Design the front body cover of a low rack-carrying robot, 200 a year. Datum: floor under the middle of the drive axle.

- Outline 62 mm up: 396 mm half width, R630 front arc reaching 576 mm forward.
- Four pillars with M6 threads, tops 236 mm up: 165 mm forward at ±352, and 365 mm forward at ±278.
- The lifting frame rises through the top; its corners reach 338 mm from the centre.
- The lowered rack plate's underside is 255 mm up, and over a crest the cover's rear edge rises toward it.
- The rear cover hinges; stop 7 mm short of the axle.
- The scanner, 480 mm forward, looks out between 175 and 206 mm up and needs 180°.
- Wheels: 95 mm radius.
- Two button panels, 54 mm high, from 85 mm up, facing 25° either side on the arc. Their inner end slants: from the 25° line they reach 90 mm outward, and inward 83 mm at the foot but 57 mm at the top, so they are 173 mm wide below and 147 mm above.
- A dark panel fills the nose below the scanner. Two M4 screws hold it, 10° either side on the arc and 56 mm up.
- Below the cover a skirt ends 61.5 mm up. Across the front it ends 41 mm up, and two lights fill the step out to 35.5° either side, from 14.7° at the foot and 15.9° at the top; the cover's nose comes down between them.

At 200 a year a large shell is vacuum-formed: ABS sheet drawn into a hollow tool, from which it shrinks free with 1° of draft. The tool's mouth is 0.42 m² and its walls, some 200 mm deep, add 0.51 m², so the sheet stretches to 2.2 times its area. It starts 7 mm thick to leave the model's 3 mm on average; corners come out thinner. Openings are routed afterwards.

The deck is 244 mm up, 11 mm under the lowered plate, with a 5 mm recess of the plate's outline. Over the last 120 mm toward the axle it falls by 4 mm, because that edge rises over a crest. A 706 mm opening passes the lifting frame.

The scanner's slot runs from 154 to 218 mm and wraps round both front corners. Above it the wall is set back, except for a visor over the scanner. Below it the nose has a field sunk 10 mm for the dark panel, with two M4 holes.

Button windows are 56 mm high, 1 mm clear of the panels above and below. Wheel arches are cut at R104. Four M6 screws fix the deck to the pillars.

The model, in CadQuery:

```python
"""Front cover. The origin is on the floor under the middle of the drive axle; forward is -x."""

import math
import cadquery as cq

SIDES = (-1, 1)  # near, far
CLEAR = {3: 3.4, 4: 4.5, 5: 5.5, 6: 6.6, 8: 9, 10: 11}
NOSE, BODY_R, BODY_Y, CORNER = 576, 630, 396, 50  # front end from the axle, radius of its arc, half width and corner radius, at the hem
ARC_X = BODY_R - NOSE  # centre of the front arc
HEM_Z, CHIN_Z, DECK_Z = 62, 41, 244
WALL, DRAFT, DECK_EDGE = 3, 1, 8
SPLIT = 7  # half the gap over the axle, which the chassis hinge closes
DECK_FALL, DECK_FALL_L = 4, 120  # the deck falls toward the split, where it rises under the lowered plate over a crest
DISC_D, DISC_W, DISC_OUT, HEM_MILL = 40, 6, 10, 20  # slot and windows end in the round of a disc cutter that runs 10 outside the wall
SLOT_Z0, SLOT_Z1, SLOT_END0, SLOT_END1 = 154, 218, 363, 350  # the ends are the disc's middle
STEP_Z = (SLOT_Z0 + SLOT_Z1) / 2
BROW_X, BROW_R = 498, 1500
VISOR_FRONT, VISOR_ROOT, VISOR_BLEND = 88, 158, 30  # half widths, and the radius that blends them in
FIELD_DEPTH, FLANK_X, FLANK_LEAN = 10, 553, 7.5  # sunk field of the fascia, and the plane of its two flanks at the hem
VISOR_R = BODY_R - FIELD_DEPTH - 0.5
RECESS, RECESS_EDGE, LIP_R, OPENING_R = 5, 11, 363, 353
RECESS_FOOT = 5  # the radius over which the sheet is drawn in the hollow tool
ARCH_R = 104
WINDOW = 84, 140, 32, 18.6, 21  # bottom, top, and degrees of the square end and of the slanted end below and above
CHIN_EDGE = (15.2, 16.8)  # degrees of the hem mill's middle at chin and hem
PILLARS = [(165, 352), (365, 278)]
FASCIA_SCREW, FASCIA_SCREW_Z = 10, 56
PLATE_L = 860
PLATE_W = 760
PLATE_END_R = 950
PLATE_CORNER = 80
WHEEL_R = 95
RECESS_Z = DECK_Z - RECESS


def on_arc(r, angle):
    """A point about the front arc's centre, in degrees from straight ahead."""
    return ARC_X - r * math.cos(math.radians(angle)), r * math.sin(math.radians(angle))


def lean(z):
    return (z - HEM_Z) * math.tan(math.radians(DRAFT))


def bowed(x, r, y, corner):
    """A plan with straight sides, and ends that are arcs about (x, 0) and (-x, 0)."""
    end = math.sqrt(r**2 - y**2) - x
    wire = (
        cq.Workplane()
        .moveTo(-end, -y)
        .lineTo(end, -y)
        .threePointArc((r - x, 0), (end, y))
        .lineTo(-end, y)
        .threePointArc((x - r, 0), (-end, -y))
        .close()
        .val()
    )
    face = cq.Face.makeFromWires(wire)
    return face.fillet2D(corner, face.Vertices())


def plan(inset=0):
    return bowed(ARC_X, BODY_R - inset, BODY_Y - inset, CORNER - inset)


def plate_plan(grow=0):
    return bowed(PLATE_END_R - PLATE_L / 2, PLATE_END_R + grow, PLATE_W / 2 + grow, PLATE_CORNER + grow)


def meet(p, q, x, r):
    """Where the line from p, inside the circle about (x, 0), leaves it toward q."""
    dx, dy, px = q[0] - p[0], q[1] - p[1], p[0] - x
    a, b, c = dx**2 + dy**2, px * dx + p[1] * dy, px**2 + p[1] ** 2 - r**2
    t = (math.sqrt(b**2 - a * c) - b) / a
    return p[0] + t * dx, p[1] + t * dy


def brow_plan(inset=0):
    """The front cover above the slot: set back, with the visor in the middle."""
    root, tip = BROW_X - VISOR_ROOT**2 / (2 * BROW_R), ARC_X - VISOR_R
    side = (-root + 2, VISOR_ROOT), (tip, VISOR_FRONT)
    foot = meet(*side, BROW_R - BROW_X, BROW_R)
    front = meet(*side, ARC_X, VISOR_R)

    def brow(y):
        return BROW_R - BROW_X - math.sqrt(BROW_R**2 - y**2), y

    middle = (foot[1] + BODY_Y) / 2
    wire = (
        cq.Workplane()
        .moveTo(NOSE, -BODY_Y)
        .lineTo(NOSE, BODY_Y)
        .lineTo(*brow(BODY_Y))
        .threePointArc(brow(middle), foot)
        .lineTo(*front)
        .threePointArc((tip, 0), (front[0], -front[1]))
        .lineTo(foot[0], -foot[1])
        .threePointArc(brow(-middle), brow(-BODY_Y))
        .close()
        .val()
    )
    face = cq.Face.makeFromWires(wire)
    face = face.fillet2D(VISOR_BLEND, [v for v in face.Vertices() if abs(v.Y) < 2 * VISOR_FRONT])
    face = face.fillet2D(CORNER, [v for v in face.Vertices() if abs(v.Y) > BODY_Y - 1])
    return cq.Face.makeFromWires(face.outerWire().offset2D(-inset)[0])


def prism(face, z0, z1, taper=0):
    base = face.moved(cq.Location(cq.Vector(0, 0, z0)))
    return cq.Workplane(obj=cq.Solid.extrudeLinear(base, cq.Vector(0, 0, z1 - z0), taper))


def drafted(shape, inset, z0, z1):
    return prism(shape(inset + lean(z0)), z0, z1, DRAFT)


def across(points):
    """A side view, extruded over the full width."""
    return cq.Workplane("XZ").polyline(points).close().extrude(BODY_R, both=True)


def deck_tool(wall):
    """All below the deck, with the recess for the plate and the lip around the opening."""
    top, shift = DECK_Z - wall, wall * math.tan(math.radians(22.5))

    def rims(z):
        return cq.selectors.BoxSelector((-PLATE_L, -PLATE_W, z - 0.1), (PLATE_L, PLATE_W, z + 0.1))

    recess = prism(plate_plan(shift + 1), top - RECESS, top + RECESS).faces("<Z").edges().chamfer(RECESS + 1)
    lip = cq.Solid.makeCone(
        LIP_R - shift + RECESS + 1, LIP_R - shift, RECESS + 1, cq.Vector(0, 0, top - RECESS - 1), cq.Vector(0, 0, 1)
    )
    return (
        cq.Workplane()
        .box(3 * BODY_R, 3 * BODY_R, top, centered=(True, True, False))
        .cut(recess)
        .union(cq.Workplane(obj=lip))
        .edges(rims(top))
        .fillet(RECESS_EDGE - wall)
        .edges(rims(top - RECESS))
        .fillet(RECESS_FOOT + wall)
    )


def hood(wall):
    """The cover's outer body (wall 0), or the room inside it."""
    low, step, top = CHIN_Z - 15, STEP_Z, DECK_Z - wall

    fall = across([
        (-2 * DECK_FALL_L, top + DECK_FALL),
        (6 * DECK_FALL_L, top - 7 * DECK_FALL),
        (6 * DECK_FALL_L, top + DECK_FALL),
    ])
    upper = (
        drafted(brow_plan, wall, step, top)
        .cut(fall)
        .faces()
        .filter(lambda f: f.normalAt().z > 0.9)
        .edges()
        .filter(lambda e: abs(e.Center().x + DECK_FALL_L) > 1)  # all but the crease where the fall begins
        .fillet(DECK_EDGE - wall)
        .intersect(deck_tool(wall))
    )

    def flank(z):
        return wall - FLANK_X + (z - HEM_Z) * math.tan(math.radians(FLANK_LEAN)), z

    flanks = across([flank(0), flank(DECK_Z), (-2 * BODY_R, DECK_Z), (-2 * BODY_R, 0)])
    field = cq.Solid.makeCone(
        *(BODY_R - FIELD_DEPTH - wall - lean(z) for z in (low, step)),
        step - low,
        cq.Vector(ARC_X, 0, low),
        cq.Vector(0, 0, 1),
    )
    field = cq.Workplane(obj=field).intersect(cq.Workplane().box(3 * BODY_R, BODY_Y, 3 * DECK_Z))
    lower = drafted(plan, wall, low, step).cut(flanks).union(field)
    return upper.union(lower)


def swept(d, *centres):
    """What a cutter's rim sweeps from one (x, y, z) to the next."""
    return cq.Solid.makeLoft([cq.Wire.makeCircle(d / 2, cq.Vector(*at), cq.Vector(0, 0, 1)) for at in centres], True)


def disc_end(narrow, wide):
    land = (*wide[:2], wide[2] + math.copysign(DISC_W, narrow[2] - wide[2]))
    return swept(DISC_D, narrow, land, wide)


def sector(a, b, z):
    points = [(ARC_X, 0), *(on_arc(2 * BODY_R, v) for v in (a, (a + b) / 2, b))]
    return cq.Wire.makePolygon([cq.Vector(x, y, z) for x, y in points], close=True)


def window():
    z0, z1, square, low, high = WINDOW
    r = BODY_R - lean((z0 + z1) / 2) + DISC_OUT
    return [
        cq.Solid.makeLoft([sector(square, low, z0), sector(square, high, z1)], True),
        swept(DISC_D, (*on_arc(r, square), z0), (*on_arc(r, square), z1)),
        disc_end((*on_arc(r, high), z1), (*on_arc(r, low), z0)),
    ]


def slot_end():
    y = BODY_Y - lean(STEP_Z) + DISC_OUT
    return disc_end((-SLOT_END0, y, SLOT_Z0), (-SLOT_END1, y, SLOT_Z1))


def chin_edge():
    ends = list(zip(CHIN_EDGE, (CHIN_Z, HEM_Z)))
    return [
        swept(HEM_MILL, *((*on_arc(BODY_R - WALL / 2, a), z) for a, z in ends)),
        cq.Solid.makeLoft([sector(100, a, z) for a, z in ends], True),
    ]


def fascia_hole():
    x, y = on_arc(BODY_R - FIELD_DEPTH - lean(FASCIA_SCREW_Z), FASCIA_SCREW)
    a = math.radians(FASCIA_SCREW)
    wall = cq.Plane(
        origin=(x, y, FASCIA_SCREW_Z),
        xDir=(math.sin(a), math.cos(a), 0),
        normal=(-math.cos(a), math.sin(a), math.tan(math.radians(DRAFT))),
    )
    return cq.Workplane(wall).circle(CLEAR[4] / 2).extrude(2 * WALL, both=True).val()


# sheet, trimmed at the split and the chin
shell = (
    hood(0)
    .cut(hood(WALL))
    .intersect(
        cq.Workplane()
        .box(BODY_R, 2 * BODY_R, DECK_Z, centered=(False, True, False))
        .translate((-SPLIT - BODY_R, 0, CHIN_Z))
    )
)

# wheel arch
shell = shell.cut(
    cq.Workplane("XZ")
    .moveTo(-ARCH_R, 0)
    .lineTo(ARCH_R, 0)
    .lineTo(ARCH_R, WHEEL_R)
    .threePointArc((0, WHEEL_R + ARCH_R), (-ARCH_R, WHEEL_R))
    .close()
    .extrude(BODY_R, both=True)
)

# deck opening and pillar screws
shell = shell.cut(cq.Workplane(origin=(0, 0, DECK_Z)).circle(OPENING_R).extrude(2 * RECESS, both=True))
shell = shell.cut(
    cq.Workplane(origin=(0, 0, RECESS_Z))
    .pushPoints([(-x, s * y) for x, y in PILLARS for s in SIDES])
    .circle(CLEAR[6] / 2)
    .extrude(2 * WALL, both=True)
)

# slot
shell = shell.cut(
    across([(-SLOT_END0, SLOT_Z0), (-SLOT_END1, SLOT_Z1), (-2 * BODY_R, SLOT_Z1), (-2 * BODY_R, SLOT_Z0)])
)

# windows, slot ends, chin edges and fascia screws, alike on both sides
for tool in [*window(), slot_end(), *chin_edge(), fascia_hole()]:
    shell = shell.cut(cq.Workplane(obj=tool)).cut(cq.Workplane(obj=tool.mirror("XZ")))

result = shell
```
